An inductive sensor reads a spindle's zero mark through the side wall of an oil-filled housing. This part holds it, lets its distance be set, and seals the hole.

Seen from the housing's outer face:
- hole 20 mm in diameter through a 20 mm wall;
- sensor with an M12 x 1 thread along its 70 mm body; its tip must sit 47 mm inside, set to within 0.25 mm;
- a 4 mm locknut with a thread seal goes on outside, and the cable's coupling nut needs 9 mm of free thread beyond it;
- a cover's edge lies 33 mm below the sensor's axis.

Oil splashes inside, coolant and chips hit the outside. The only load is a tug on the cable. 300 a year.

The sensor's own thread does the setting: it screws through an M12 x 1 hole, 1 mm a turn, so a quarter turn gives the 0.25 mm asked for. The locknut then holds it, and the nut's seal closes the thread, which the O-ring on the pilot can't; a plain nut would let oil and coolant through.

With the tip 47 mm inside, 23 mm of the body stands outside. The cable takes 9 and the nut 4, which leaves 10 for the flange. So it is 9 mm thick with a small raised boss to 10, where the nut seats.

A pilot, 19.9 mm across and 10 long, enters the hole and carries an O-ring. That leaves 2.4 mm of steel between groove and thread, and gives the sensor 20 mm of thread in all.

The 56 mm flange stays 5 mm clear of the cover below even without the flat on its edge. Two sunk M4 screws hold it. It is turned from C45, which keeps a fine thread, and blackened.

The model, in FreeCAD:

```python
"""Sensor flange."""

from math import cos, hypot, radians, sin

import FreeCAD as App
import Part
from FreeCAD import Vector

CLEAR = {4: 4.5, 5: 5.5, 6: 6.6, 8: 9, 12: 13.5}
SINK = {4: (8, 4.5), 5: (10, 5.5), 6: (11, 6.5), 8: (14, 10), 12: (20, 13)}  # counterbores: diameter, depth
EASY = 0.05
CORD = {2: (1.55, 2.8), 3: (2.4, 4)}
FLANGE_R = 28
FLANGE_T = 9
FLANGE_FLAT = 23
FLANGE_BOSS = 10
FLANGE_PILOT = 10
FLANGE_BOLTS = (20.5, 2, 120)


def seal_groove(radius, middle, cord):
    depth, width = CORD[cord]
    return radius - depth, radius + 1, middle - width / 2, middle + width / 2


def plain(radius, start, end):
    return [(radius, start), (radius, end)]


FLANGE = [(FLANGE_PILOT - EASY, -10, 1), (FLANGE_PILOT - EASY, 0), (FLANGE_R, 0, 0.5), (FLANGE_R, FLANGE_T, 1), (15, FLANGE_T), (13, FLANGE_BOSS)], plain(6, -10, FLANGE_BOSS)
FLANGE_GROOVE = seal_groove(FLANGE_PILOT, -5, 2)


def circle(bolts):
    radius, count, first = bolts
    return [(radius * cos(a), radius * sin(a)) for a in (radians(first + 360 * k / count) for k in range(count))]


def chamfered(outline):
    """The corners of a turned outline, with each chamfer as two of them."""
    points = []
    for k, (r, z, *size) in enumerate(outline):
        if not size:
            points.append((r, z))
            continue
        for near_r, near_z, *_ in (outline[k - 1], outline[(k + 1) % len(outline)]):
            step = size[0] / hypot(near_r - r, near_z - z)
            points.append((r + (near_r - r) * step, z + (near_z - z) * step))
    return points


def turned(outside, bore):
    points = [Vector(r, 0, z) for r, z in chamfered(outside + bore[::-1])]
    face = Part.Face(Part.makePolygon(points + points[:1]))
    return face.revolve(Vector(0, 0, 0), Vector(0, 0, 1), 360)


def band(r0, r1, z0, z1):
    return turned(plain(r1, z0, z1), plain(r0, z0, z1))


def sunk(shape, d, places, top):
    diameter, depth = SINK[d]
    for x, y in places:
        shape = shape.cut(Part.makeCylinder(CLEAR[d] / 2, top + 2, Vector(x, y, -1)))
        shape = shape.cut(Part.makeCylinder(diameter / 2, depth + 1, Vector(x, y, top - depth)))
    return shape


flange = turned(*FLANGE)
flange = flange.cut(band(*FLANGE_GROOVE))
flange = flange.cut(Part.makeBox(2 * FLANGE_R, FLANGE_R, FLANGE_T + 2, Vector(-FLANGE_R, -FLANGE_FLAT - FLANGE_R, -1)))
flange = sunk(flange, 4, circle(FLANGE_BOLTS), FLANGE_T)

result = flange
Part.show(result)
```
